This part carries a breaker's moving contact and shows its state; 1,000,000 a year. It turns 20° on a 2 mm pin. Positions in mm are from the pin, X forward, Y up, contacts closed:
- Contact arm: 1.2 thick, 3.2 high, running back from a 4.1 bore around the pin. It swings a few degrees by itself, and must be lifted on opening.
- Contact spring: 3.6 diameter, 6.5 long, on the arm at X -7.5; 12.5 N.
- Pawl on a 1.5 pin at (11.9, 3.5); a link below it pushes up with 14 N.
- Opening spring: 4 outside, 2.8 inside, pressing down at (5, 3.1) when open.
- Latch spring's leg: at (-0.7, 5.4), 6.8 left of the arm's mid-plane. The case wall is at 7.6.
- Trip lever: on the same pin, its hub starting 0.7 left of the arm's mid-plane. It keeps the arm on, and the latch spring holds it against the front of that spring's post.
- Case stop, when open: 8.5 to 12 out, 43° below forward.
- Window: 2.8 high, 4.4 wide, inner face at X 14.9, centre at Y -4.6. It must show whether the contacts are open.

Everything stands on one 2 mm plate beside the contact arm and rises along the pins. The mould therefore opens without slides, and the assembly line can lay the arm and spring in from one side. Glass-filled PBT insulates, and keeps its size in damp air.

A 4 mm sleeve around the pin carries the arm with 0.1 mm of play. The contact spring sits under a roof in a 3.8 mm wide box, and a heel below the arm lifts it as the rocker opens. The pawl's pin has a bore 5.5 mm long, so that the 14 N thrust does not tip it. A small peg centres the opening spring.

The post for the latch spring ends 0.15 mm from the case wall, so the 0.35 mm leg cannot slip off.

The flag has a radius of 14.5 mm, just inside the window, and spans 34°, enough to fill almost all of it in both positions. It is green; its lower half still needs a red print for closed. The flag's lower edge lands on the case stop.

The part in OpenSCAD (millimetres):

```openscad
// Rocker.

$fn = 96;
eps = 0.001;

wall = 1.2;
slope = 0.6;
floor = 7.6;  // inside of the side walls
pin_d = 2;
pawl_pin_d = 1.5;
sleeve_d = 4;
flag_r = 14.5;
seat_r = 10.5;
pawl_l = 6.7;
// the rocker on its OFF stop, with the contacts 6 apart; running holes over their pins
tilt = -20;
pin_play = 0.1;
latch = -16;
pawl_at = polar(seat_r, latch) + polar(pawl_l, latch + 90);
post_at = [0, 6];
flag_from = -23;
flag_to = 11;
rocker_z = [-2.3, -4.3];
arm_t = 1.2;
arm_h = 3.2;
contact_spring_x = -7.5;
opening_spring_at = [5, 3.1];
contact_spring = [0.5, 3.6, 5, 9, 6.5];
peg_d = 1.8;

q = pawl_at;
x = contact_spring_x;
face = rocker_z[0];
top = arm_h / 2 + contact_spring[4];

function polar(r, angle) = r * [cos(angle), sin(angle)];

module rect(x0, y0, x1, y1) {
    translate([x0, y0]) square([x1 - x0, y1 - y0]);
}

module disc(d, at = [0, 0]) {
    translate(at) circle(d = d);
}

// Extrudes a convex outline from z0 to z1, narrowing by the mould's draft.
// over lengthens it at both ends, along the same slope.
module pad(z0, z1, angle = slope, over = 0) {
    h = abs(z1 - z0);
    translate([0, 0, z0]) mirror([0, 0, z1 < z0 ? 1 : 0]) hull() {
        translate([0, 0, -over])
            linear_extrude(eps) offset(delta = over * tan(angle)) children();
        translate([0, 0, h + over - eps])
            linear_extrude(eps) offset(delta = -(h + over) * tan(angle)) children();
    }
}

// Cutter for an opening in a pad, widening by the draft.
module pocket(z0, z1) {
    pad(z0, z1, -slope, 0.5) children();
}

module seat() {
    rotate(-tilt) translate(opening_spring_at) children();
}

module flag() {
    intersection() {
        disc(2 * flag_r, $fn = 240);
        polygon([[0, 0], polar(20, flag_from), polar(20, flag_to)]);
    }
}

module plate() {
    z0 = rocker_z[0];
    z1 = rocker_z[1];

    // arm of the contact spring, cut back for the opening spring
    difference() {
        pad(z0, z1) rect(x - 2.9, -3, 1, top + wall);
        pocket(z0, z1) seat() rect(-2.4, 0, 2.6, 9);
    }
    // arm of the pawl; its upper edge runs on into the other arm
    pad(z0, z1) polygon([[0, -3], [10, -3], [13, 1], q, q + 1.1 * ([1, 3] - q)]);
    pad(z0, z1) disc(3.8, q);
    pad(z0, z1) flag();
    // seat and peg of the opening spring
    pad(z0, z1) seat() rect(-3, -3, 2.1, 0);
    pad(z0, z1) seat() rect(-0.8, -1, 0.8, 1.4);
}

difference() {
    union() {
        plate();

        // the moving contact runs between these and the trip lever
        pad(face, -arm_t / 2 - 0.1) disc(5.8);
        pad(face, -arm_t / 2 - 0.1) rect(x - 2.9, 0.3, x - 1.9, 3);

        pad(face, arm_t / 2 + 0.05) disc(sleeve_d);
        pad(face, 1.2) disc(3.8, q);

        // rim of the flag
        difference() {
            pad(face, 1) flag();
            pocket(face, 1) disc(2 * flag_r - 2, $fn = 240);
        }

        // seat of the contact spring
        difference() {
            pad(face, 2) rect(x - 2.9, top - 1, x + 2.9, top + wall);
            pocket(face, 2) rect(x - 1.9, 0, x + 1.9, top);
        }

        pad(face, 1) rect(-7, -3, -5, -arm_h / 2);  // lifts the moving contact
        pad(face, floor - 0.15) disc(peg_d, post_at);  // ends at the wall, so that the latch spring's leg cannot slip off
    }

    translate([0, 0, rocker_z[1] - 1])
        cylinder(d = pin_d + pin_play, h = 10);
    translate([q[0], q[1], rocker_z[1] - 1])
        cylinder(r = pawl_pin_d / 2 + 0.04, h = 10);
}
```
